- Spreads the grip of two M3 screws over the root of a flexible fin, which flaps under water at 3 Hz.
- Datum: midway between the screws, which are 8 apart along the span.
- Fin: polypropylene, 2.5 thick, its lower edge at height -6. It bends toward this part from height 10.7 upward.
- Behind the fin: a rigid paddle, 16 wide, reaching height 10.
- On top: 7 mm washers under the screw heads.
- The water pushes on the fin with 10 N either way at height 54. The fin bends over this part's upper edge and must not be cut by it.
- Ten a year.

With washers alone, a width of only 15 mm would hold the fin. The moment at their edge, 10 x 50 = 500 N mm on 15 x 2.5 mm, would be 32 MPa if only that width carried it, too much for polypropylene. A strip 30 mm wide doubles the grip on this side.

It is 16 mm high, from the fin's lower edge up to the paddle's top, so both sides let go of the blade at the same height and the bend stays free.

When the blade is pushed outward it presses on the upper edge with 10 x 60 / 16 = 38 N. Ten millimetres above the screws, that is 380 N mm on the 62 mm3 left between the holes at 4 mm thickness: 6 MPa, which acetal endures.

It is laser-cut from sheet with 3 mm corners, then tumbled, which takes the sharpness off the edge that the fin bends over.

The model, in CadQuery:

```python
"""Fin strip."""

import cadquery as cq

M3_CLEAR = 3.4
PADDLE_TOP = 10
FIN_SCREW_PITCH = 8
FIN_ROOT = (32, -6)
FIN_ROOT_R = 3
CLAMP_L, CLAMP_T = 30, 4  # a strip on the outer face clamps the root against the paddle
CLAMP_W = PADDLE_TOP - FIN_ROOT[1]

strip = (
    cq.Workplane("XY")
    .center(0, FIN_ROOT[1] + CLAMP_W / 2)
    .rect(CLAMP_L, CLAMP_W)
    .extrude(CLAMP_T)
    .edges("|Z")
    .fillet(FIN_ROOT_R)
)

screw_holes = (
    cq.Workplane("XY")
    .pushPoints([(-FIN_SCREW_PITCH / 2, 0), (FIN_SCREW_PITCH / 2, 0)])
    .circle(M3_CLEAR / 2)
    .extrude(CLAMP_T)
)

result = strip.cut(screw_holes)
```
